- Closes one side of a robot's wrist over moving parts. Both sides take the same piece, so 800 a year.
- Datum: bend axis on the fork's flat rim; x forward, z up, heights outward, mm.
- Rim outline: R68.1 round (0,0), R32.1 round (−199,±36).
- M4 threads: x−166, −83 and 0, each at z±61.5; (61.5,0); (−225,0).
- Under one cover: pulleys Ø45 at x0 and x−187.5, 12 high, with screw heads to 15.
- Under the other: a cable guide, x−215 to 45, z±45, 14 high.
- The wrist enters narrow fixtures: keep within 24 high.
- Weld spatter, knocks, IP54 with sealant.

One shape has to clear both contents, up to 15 mm high, and still stay slim. I make it 20 mm high with a 4 mm crown, which leaves 1 mm over the highest screw head.

It is sand cast in A356. Spatter and knocks rule out a thin plastic lid, and a casting gives thick screw places and a thin crown in one piece. The outline lies only 0.2 mm inside the fork's, so small casting errors can leave an overhanging edge, which must be filed flush when the cover is fitted.

The side rises 10 mm nearly upright, then slopes to the crown, and the tail falls away as a cone, so the wrist slides off an obstacle. Around the edge is a land about 11 mm wide, faced in one cut for the sealant.

Each of the eight screws has a Ø17 boss inside and a Ø8 recess with its seat 7 mm above the rim. That leaves 4.5 mm of metal round the recess on the inside, but toward the cover's edge only 2.3 mm, and 1.8 mm at the rear screw. This thin lip only shields the head, which bears on the 7 mm beneath it.

The part in CadQuery (millimetres):

```python
"""Wrist cover. y points outward along the bend axis, and the fork's rim lies at y = 86: a height above the rim is y - 86."""

import cadquery as cq

STOCK = 3  # on every machined face of a casting
CLEARANCE = 4.5
SPOTFACE = 8

COVER_WALL = 5
CHEEK = [(0, 0, 70), (-199, 36, 34), (-199, -36, 34)]  # the fork's outline at y = 0; its draft takes 1.9 off the radii by the rim
CHEEK_RIM = 86
COVER_OUT = 106
COVER_SCREWS = [(x, z) for x in (-166, -83, 0) for z in (-61.5, 61.5)] + [(61.5, 0), (-225, 0)]
SCREW_SEAT = CHEEK_RIM + 7
WRIST_BOSS = 17  # inside the cover, round each counterbore
COVER_TAIL = (-165, 55, 83, 90)  # the crown ends in a cone: its centre, its radius at the crown and at its foot, and the foot's level


def inset(circles, by):
    return [(u, v, r - by) for u, v, r in circles]


def section(circle, edge, direction):
    """The profile from a circle's axis out to its edge, standing in the given direction (x, z)."""
    x, z, r = circle
    dx, dz = direction
    points = [(0, edge[0][1]), *((r - e[0], e[1]) for e in edge), (0, edge[-1][1])]
    profile = cq.Sketch().polygon([*points, points[0]])
    for e in edge:
        if len(e) > 2:
            corner = cq.selectors.NearestToPointSelector((r - e[0], e[1], 0))
            profile = profile.reset().vertices(corner).fillet(e[2])
    plane = cq.Plane(origin=(x, 0, z), xDir=(dx, 0, dz), normal=(-dz, 0, dx))
    return cq.Workplane(plane).placeSketch(profile.reset())


def moulded(circles, edge):
    """A body with that outline, whose edge has the profile [(inset, w, corner radius), ...]."""
    front, upper, lower = circles
    length = front[0] - upper[0]
    width = upper[1] - lower[1]
    axis = ((0, 0, 0), (0, -1, 0))
    return (
        section(front, edge, (0, -1)).revolve(180, *axis)
        .union(section(front, edge, (0, 1)).extrude(length))
        .union(section(front, edge, (0, -1)).extrude(-length))
        .union(section(upper, edge, (0, 1)).revolve(90, *axis))
        .union(section(upper, edge, (-1, 0)).extrude(width))
        .union(section(lower, edge, (-1, 0)).revolve(90, *axis))
    )


def rods(d, w0, w1):
    """A rod at every screw, from w0 up to w1."""
    return (
        cq.Workplane("XZ", origin=(0, w1, 0))
        .pushPoints(COVER_SCREWS)
        .circle(d / 2)
        .extrude(w1 - w0)
    )


rim = CHEEK_RIM - STOCK
cheek = inset(CHEEK, 2)
outer = moulded(cheek, [(0, rim), (0.3, CHEEK_RIM + 10, 4), (13, COVER_OUT, 8)])
room = moulded(cheek, [(11, rim - 2), (11.4, COVER_OUT - 9), (16, COVER_OUT - 4, 3)])

x, crown, foot, level = COVER_TAIL[0], COVER_TAIL[1], COVER_TAIL[3], COVER_TAIL[2]
foot, level = COVER_TAIL[2], COVER_TAIL[3]
cone = (
    cq.Workplane("ZY", origin=(x, 0, 0))
    .moveTo(crown - 7, COVER_OUT + (COVER_OUT - level) * 7 / (foot - crown))
    .lineTo(foot, level)
    .lineTo(foot, 120)
    .lineTo(crown - 7, 120)
    .close()
    .revolve(180, (0, 0, 0), (0, -1, 0))
)
room = room.cut(cone.translate((0, -COVER_WALL, 0))).cut(rods(WRIST_BOSS, rim - 5, COVER_OUT))

cover = outer.cut(cone).cut(room)
cover = cover.cut(cq.Workplane("XY").box(350, CHEEK_RIM - 70, 180, centered=False).translate((-260, 70, -90)))

# Clearance holes, counterbored down to the screws' seat
cover = cover.cut(rods(CLEARANCE, CHEEK_RIM - 1, 110)).cut(rods(SPOTFACE, SCREW_SEAT, 110))

result = cover
```
